- Litter box of a suction sweeper, holding a 60 L bag (25 kg full) in a basket 592 x 456 x 263.
- Datum: machine centre, the box's front face, the ground.
- Slides between walls 672 apart on two 6 mm steel ledges, 466 long and 618 apart, which drop 10° to the rear. Their tops start at z 345. Pulled back, the box sinks 80 and must stand by itself, on two bolted-on rear wheels.
- Top: a soft seal under a frame at z 401 works in a gap of 8.
- Front: a 100 mm air inlet at z 300, against a ring seal squeezed by 4. Two steel bars inside brace this wall, with M6 screws at x ±308, z 230 and 374.
- Rear: M6 screws at x ±305, z 230/305 (handle) and x ±35, z 312/366 (latch).
- Suction 1.9 kPa; sun and wet.
- 300 a year; no tool over 20,000 euros.

The box needs grooves, a foot and a flat rim in one leak-free piece that shrugs off knocks and wet litter. Rotomoulded polyethylene gives all that from an affordable mould. Folded steel would need many sealed seams.

It is 660 mm wide, so it clears the walls by 6 mm a side. A groove 25 mm deep and 14 to 20 mm high runs along each flank at 10°. The ledges sit in it with room for dirt, and its front mouth flares so that they find their way in.

The rim is at z 393, which makes the seal's 8 mm gap, round an opening of 610 x 462 mm. The floor is at 110 mm, and a moulded foot at the front goes down to 80 mm, level with the wheels.

Walls are 5 mm. Bare, the front one would bow under suction by more than the seal's 4 mm squeeze and leave it, so it relies on the bars. Their screws have 8.5 mm holes, to let the wall grow with heat.

The model, in CadQuery:

```python
"""Hopper. x = 0 is the machine's centre and z = 0 the ground; +y is forward, and the box's front face lies at y = 608."""

import math
import cadquery as cq

SIDES = (-1, 1)  # left, right
CLEAR = {3: 3.4, 4: 4.5, 5: 5.5, 6: 6.6, 8: 9, 10: 11}  # clearance holes, ISO 273


def grid(us, vs):
    return [(u, v) for u in us for v in vs]


def drawn_in(work, corners, shift):
    """Draws a clockwise outline of corners (u, v, radius) with each side moved inward by the shift, and its radii to suit."""
    ps = [cq.Vector(u, v, 0) for u, v, _ in corners]
    ways = [(b - a).normalized() for a, b in zip(ps, ps[1:] + ps[:1])]
    for k, (p, corner) in enumerate(zip(ps, corners)):
        turn = ways[k - 1].cross(ways[k]).z
        q = p + (ways[k - 1] - ways[k]) * (shift / turn)
        r = corner[2] + math.copysign(1, turn) * shift
        a, b = ways[k - 1] * -1, ways[k]
        half = a.getAngle(b) / 2
        start = q + a * (r / math.tan(half))
        middle = q + (a + b).normalized() * (r / math.sin(half) - r)
        end = q + b * (r / math.tan(half))
        work = work.lineTo(start.x, start.y) if k else work.moveTo(start.x, start.y)
        work = work.threePointArc((middle.x, middle.y), (end.x, end.y))
    return work.close()


def is_sharp(edge, part):
    middle = edge.positionAt(0.5)
    sides = [face.normalAt(middle) for face in edge.ancestors(part, "Face").Faces()]
    return sides[0].dot(sides[-1]) < 0.97


DECK_Z, DECK_T = 431, 5  # top face of the deck
UNDER = DECK_Z - DECK_T
WALL = 5

HOPPER_X, HOPPER_Y, HOPPER_END, HOPPER_FLOOR, HOPPER_Z = 330, 75, 608, 110, UNDER - 33
CASTOR, CASTOR_D = (135, 105), 50  # y, z of the hopper's wheels
HOPPER_DROP = CASTOR[1] - CASTOR_D / 2  # it runs down its rails until it stands on its wheels and a moulded foot
RAIL_Z = 345
RAIL_SLOPE = 10
RAIL_L = 466
GROOVE_X = 305
HOPPER = [(190, HOPPER_FLOOR, 20), (HOPPER_Y, 190, 20), (HOPPER_Y, HOPPER_Z, 10), (HOPPER_END, HOPPER_Z, 10), (HOPPER_END, HOPPER_DROP, 16), (548, HOPPER_DROP, 16), (523, HOPPER_FLOOR, 12)]
GROOVE = [(-RAIL_L - 12, -14, 5), (-RAIL_L - 12, 0, 5), (-55, 0, 40), (25, 16, 5), (25, -32, 5), (-55, -20, 40)]  # along a rail; its mouth flares
DUCT_D = 100
DUCT_Z = 300
HANDLE_BOLTS = grid((-305, 305), (230, 305))


def hopper_body(wall):
    """The hopper's outside, or with a wall: the room inside."""
    half_width = HOPPER_X - wall
    body = (
        drawn_in(cq.Workplane("YZ", origin=(-half_width, 0, 0)), HOPPER, wall)
        .extrude(2 * half_width)
        .faces("<X or >X")
        .edges()
        .fillet(8 - wall)
    )

    for s in SIDES:
        groove = (
            drawn_in(cq.Workplane("YZ", origin=(s * (GROOVE_X - wall), 0, 0)), GROOVE, -wall)
            .extrude(s * (HOPPER_X + 10 - GROOVE_X + wall))
            .faces("<X" if s > 0 else ">X")
            .edges()
            .fillet(2 + 0.8 * wall)
            .rotate((0, 0, 0), (1, 0, 0), RAIL_SLOPE)
            .translate((0, HOPPER_END, RAIL_Z))
        )
        body = body.cut(groove)
    part = body.val()
    body = body.edges().filter(lambda e: is_sharp(e, part)).fillet(2.6 if wall else 6.5)

    r = 18 - wall
    bead = (
        cq.Workplane("YZ", origin=(0, HOPPER_Y + 16, 0))
        .moveTo(0, 196 + wall)
        .hLineTo(2)
        .tangentArcPoint((r, r))
        .vLineTo(290 - wall - r)
        .tangentArcPoint((-r, r))
        .hLineTo(0)
        .close()
        .revolve(360, (0, 0, 0), (0, 1, 0))
    )
    return body.union(bead)  # a rib under the latch


LATCH_BOLTS = grid((-35, 35), (312, 366))  # x, z
STIFFENER_X = (-308, 308)
STIFFENER_Z = (230, 374)
STIFFENER_BOLTS, STIFFENER_HOLE = grid(STIFFENER_X, STIFFENER_Z), 8.5  # wide holes, so that the wall can grow with heat

mouth = (
    cq.Workplane("XY", origin=(0, 0, HOPPER_Z))
    .center(0, 355)
    .rect(610, 462)
    .extrude(-8)
    .edges("|Z")
    .fillet(8)
)
duct = cq.Workplane("XZ", origin=(0, HOPPER_END, DUCT_Z)).circle(DUCT_D / 2).extrude(8)
back_holes = (
    cq.Workplane("XZ", origin=(0, HOPPER_Y, 0))
    .pushPoints(HANDLE_BOLTS + LATCH_BOLTS)
    .circle(CLEAR[6] / 2)
    .extrude(-WALL)
)
front_holes = (
    cq.Workplane("XZ", origin=(0, HOPPER_END, 0))
    .pushPoints(STIFFENER_BOLTS)
    .circle(STIFFENER_HOLE / 2)
    .extrude(WALL)
)

hopper = (
    hopper_body(0)
    .cut(hopper_body(WALL))
    .cut(mouth)
    .cut(duct)
    .cut(back_holes)
    .cut(front_holes)
)

result = hopper
```
